Behind the front sign of a disinfection robot is a service hatch that has to stay dry when the robot is splashed and wiped. The hatch is a 124 × 96 mm opening with 8 mm corners in a sheet sloping at 40°; the sign is a flat 152 × 126 mm acrylic plate, 3 mm thick, centred on it and held by four M3 screws at ±70 and ±56 mm, and it is to stand 1 mm off the sheet when tight. Design the seal between them, which must survive repeated opening; ten are needed a year.

With 1 mm left between sign and sheet, I use 1.5 mm closed-cell EPDM foam of a soft grade, squeezed by a third. Closed cells don't soak up disinfectant, and that squeeze takes up small waves in the sheet.

It is a frame of 151 × 125 mm, half a millimetre inside the sign's edge all round, so no foam shows or catches a cloth. The opening matches the hatch, which leaves a band 13.5 to 14.5 mm wide. The screws pass through the band in eight 6.5 mm holes, so they too are ringed by foam.

A laser cuts it from sheet without a die, which suits ten a year. It is bonded to the sloping sheet and stays there when the sign comes off. With the four corner screws alone, the seal would fail midway along the long sides, between screws 140 mm apart. Even a soft grade of this foam pushes back with about 20 kPa, or 0.29 N per millimetre of the 14.5 mm band. That would bow half the sign's width by 3.4 mm, and the foam is squeezed by only 0.5 mm, so it would go slack there. The short sides would bow by 1.1 mm. So the gasket has four more holes, one midway along each side, at ±70 and ±56 mm on the centre lines. Half the span bows a sixteenth as much, 0.2 mm at most, which leaves at least 0.3 mm of squeeze. I ask the designers of sign and sheet for the four M3 screws that go there: for each, a 3.4 mm hole in the sign and an M3 clinch nut in the sheet.

Foam alone wouldn't stop the screws at 1 mm, and tightening would crush it round them. Each screw therefore passes through a spacer ring 1 mm thick and 6 mm across between sign and sheet, which is why the foam's holes are 6.5 mm and not 3.4 mm. The eight rings are glued to the sheet, so none drops into the hatch when the sign comes off. The long sides should still be tested with water, midway between screws.

The part in CadQuery (millimetres):

```python
"""Sign gasket."""

import cadquery as cq

SPACER_HOLE = 6.5  # clears the spacer ring round each screw, 6 mm across and 1 mm thick
THIN_GASKET_T = 1.5
GASKET_INSET = 0.5
FRONT_SIGN, SIGN_SCREWS, SIGN_OPENING = (152, 126), (140, 112), (124, 96)  # the sign covers the service hatch
SIDES = (1, -1)


def rounded_plate(size, radius, t):
    return cq.Workplane("XY").rect(*size).extrude(t).edges("|Z").fillet(radius)


def gasket(outside, opening, radii, t):
    """A frame of foam, drawn at its free thickness; it ends just inside its cover's edge."""
    frame = rounded_plate([size - 2 * GASKET_INSET for size in outside], radii[0] - GASKET_INSET, t)
    return frame.cut(rounded_plate(opening, radii[1], t))


def make_sign_gasket():
    midway = [(side * SIGN_SCREWS[0] / 2, 0) for side in SIDES] + [(0, side * SIGN_SCREWS[1] / 2) for side in SIDES]  # keep the sign from bowing off the foam
    return (
        gasket(FRONT_SIGN, SIGN_OPENING, (2, 8), THIN_GASKET_T)
        .faces(">Z")
        .workplane(origin=(0, 0, 0))
        .rarray(*SIGN_SCREWS, 2, 2)
        .hole(SPACER_HOLE)
        .pushPoints(midway)
        .hole(SPACER_HOLE)
    )


result = make_sign_gasket()
```
